A small display has no pins: two elastomer strips carry its signals, and they conduct only while the glass is held down on them. With the circuit board's front face and the display's centre as zero, the strips (24 × 1.8 mm, 3.15 mm tall when free, with insulating silicone sides) stand at 10.6 mm above and below the centre and must be held at 2.8 mm, under a front glass of 25 × 23 × 0.9 mm; a rear glass of 25 × 19 × 0.9 mm hangs between them. The area to be seen is 22 × 17.6 mm, the housing begins 4.4 mm in front at the glass's edges, and behind the 1 mm board two battery tubes of 6.7 mm radius touch it along lines 6.2 mm left and right of centre. Make 30,000 a year.

The strips need an even squeeze of 0.35 mm, 11% of their height, and there is only 0.7 mm between glass and housing. A plastic bezel that thin would bow, so I press the frame from 0.3 mm steel, tin-plated. It stands 4.0 mm high.

Four 5 mm wide feet rest on the board and set the inside height at 2.8 + 0.9 = 3.7 mm. The squeeze then comes from the press tool and does not depend on the assembler. Flanges along the strips keep them upright and stop 0.4 mm short of the board, so that only the feet set the height.

Three 1.5 mm tabs beside each strip pass through the board and fold over behind it. They sit at the centre and 10 mm to either side, where the round tubes leave room for a folded tab. The opening is 23 × 18.6 mm, so its edge stays outside the visible area.

CAD program (FreeCAD, mm):

```python
"""LCD frame."""

import math
import FreeCAD as App
import Part
from FreeCAD import Vector

WIDTH = 39
DEPTH = 24.6
WINDOW_H = 17.6
STRIP = 0.3
BOARD_T = 1
LCD_W = 25
LCD_H = 23
LCD_GLASS = 0.9
LCD_LIFT = 1.9
FRAME_R, FRAME_FOOT, FRAME_FOOT_Y, FRAME_LAP, FRAME_CLEAR = 0.2, 5, 8.5, 1, 0.4
CLINCH_W = 1.5
CLINCH_L = 1.5
CLINCH_XS = (-10, 0, 10)
BEND_K = 0.38
LCD_TOP = LCD_LIFT + 2 * LCD_GLASS
FRAME_BEND = math.radians(90) * (FRAME_R + BEND_K * STRIP)
CLINCH_BLANK = BOARD_T - FRAME_R + FRAME_BEND + CLINCH_L
clinched = True


def rounded_box(width, height, length, radius):
    """Box centred on the origin, with its edges along z rounded."""
    box = Part.makeBox(width, height, length, Vector(-width / 2, -height / 2, -length / 2))
    return box.makeFillet(radius, [e for e in box.Edges if e.BoundBox.ZLength > length / 2])


def sleeve(width, height, length):
    """Strip bent all the way round a width x height opening."""
    outer = rounded_box(width + 2 * STRIP, height + 2 * STRIP, length, FRAME_R + STRIP)
    return outer.cut(rounded_box(width, height, length, FRAME_R))


def channel(span, low, length):
    above = Part.makeBox(WIDTH, WIDTH, length, Vector(-WIDTH / 2, low, -length / 2))
    return sleeve(span + 2 * FRAME_R, 2 * LCD_TOP, length).common(above)


def place(shape, position, rotation):
    return shape.transformed(App.Placement(position, rotation).toMatrix())


ALONG_X = App.Rotation(Vector(1, 1, 1), 120)  # profile x, y to Y, Z
ALONG_Y = App.Rotation(Vector(1, 0, 0), 90)  # profile x, y to X, Z

# face, and the flanges that keep the connectors upright
frame = place(channel(LCD_H, FRAME_CLEAR, LCD_W), Vector(0, 0, 0), ALONG_X)

# four feet that stand on the board and set the connectors' squeeze
foot = channel(LCD_W, 0, FRAME_FOOT)
feet = [place(foot, Vector(0, y, 0), ALONG_Y) for y in (-FRAME_FOOT_Y, FRAME_FOOT_Y)]

# three tabs beside each connector, folded over behind the board
if clinched:
    tab = sleeve(LCD_H + 2 * FRAME_R, LCD_TOP + BOARD_T, CLINCH_W)
    tab = tab.translated(Vector(0, (LCD_TOP - BOARD_T) / 2, 0))
    gap = LCD_H - 2 * CLINCH_L
    tab = tab.cut(Part.makeBox(gap, DEPTH, CLINCH_W, Vector(-gap / 2, -DEPTH / 2, -CLINCH_W / 2)))
else:
    tab = channel(LCD_H, -CLINCH_BLANK, CLINCH_W)
# the tabs start at the lower edge of the flanges
below = Part.makeBox(WIDTH, WIDTH, CLINCH_W, Vector(-WIDTH / 2, FRAME_CLEAR - WIDTH, -CLINCH_W / 2))
tab = tab.common(below)
tabs = [place(tab, Vector(x, 0, 0), ALONG_X) for x in CLINCH_XS]

frame = frame.multiFuse(feet + tabs)

window = rounded_box(LCD_W - 2 * FRAME_LAP, WINDOW_H + 1, 2 * LCD_TOP, 0.5)
frame = frame.cut(window.translated(Vector(0, 0, LCD_TOP)))

result = frame.removeSplitter()
Part.show(result)
```
